The oil separator tank of a screw compressor lies flat and also carries the air end. This part is its cylindrical wall, between two welded end discs.

Lengths run from the tank's front face.

- End discs: diameter 200 mm, with rims 6 mm thick. Behind each rim come a land of 187.6 mm, 2 mm long, and a spigot of 185.3 mm, 8 mm long. The lands end at 8 and 384 mm.
- Two upright pipes, 42.4 mm outside, are welded in on top at 101 and 319 mm.
- Two feet, 40 mm wide, are welded on below, centred at 43 and 288 mm. Their soles touch the wall along its lowest line.
- Contents: 4.3 litres of oil, with at least as much space above it for the air.
- Pressure: 12.5 bar at the relief valve; tested at 19 bar.
- The rear pipe carries about 40 kg of machinery (estimate).
- Oil and wet air at up to 110 °C.

Make 1,500 a year.

Pressure sets the wall, and the welds set the edges. I cut P355 plate, roll it and weld one seam. The seam lies at the bottom, opposite the pipe holes that weaken the top. Its bead is ground flush outside where the feet touch it, and inside over the 8 mm that each spigot goes in.

- **Wall.** It is 4 mm thick. At 12.5 bar the hoop stress is 1.25 × 190 / (2 × 4) = 30 MPa, or 90 MPa if tripled at the holes. The 19 bar test makes that about 135 MPa, against a yield of 355.
- **Bore.** 186 mm slides over the spigots with 0.35 mm all round. Between the ends it encloses 9.8 litres, so more than half stays free above the oil.
- **Edges.** They are bevelled at 45° down to a 0.8 mm root face, which stands against the land. The weld can then go through the whole wall.
- **Pipe holes.** 42.6 mm leaves 0.1 mm round each pipe. The machinery also bends the joint at the rear pipe, which is still to be tested.

The part in CadQuery (millimetres):

```python
"""Tank shell."""

import cadquery as cq

TANK_LENGTH = 392
SHELL_D = 194
SHELL_WALL = 4
TANK_RIM = 6  # the rest of each end goes into the shell, and backs the seam
ROOT_GAP, ROOT_FACE = 2, 0.8  # the shell is bevelled at 45 degrees and stands off the rim on a land, so that the seam goes through the whole wall
SHELL_Y = (TANK_RIM + ROOT_GAP, TANK_LENGTH - TANK_RIM - ROOT_GAP)
RISER_D = 42.4
FRONT_RISER, REAR_RISER = cq.Vector(0, 101, 168), cq.Vector(0, 319, 136)  # tops of their flanges
RISER_HOLE = RISER_D + 0.2


def shell_profile():
    (front, back), inside, bevel = SHELL_Y, SHELL_D / 2 - SHELL_WALL, SHELL_WALL - ROOT_FACE
    return [(inside, front), (inside + ROOT_FACE, front), (SHELL_D / 2, front + bevel), (SHELL_D / 2, back - bevel), (inside + ROOT_FACE, back), (inside, back)]


riser_holes = (
    cq.Workplane("XY")
    .pushPoints([(riser.x, riser.y) for riser in (FRONT_RISER, REAR_RISER)])
    .circle(RISER_HOLE / 2)
    .extrude(SHELL_D)
)

shell = (
    cq.Workplane("XY")
    .polyline(shell_profile())
    .close()
    .revolve(360, (0, 0, 0), (0, 1, 0))
    .cut(riser_holes)
)

result = shell
```
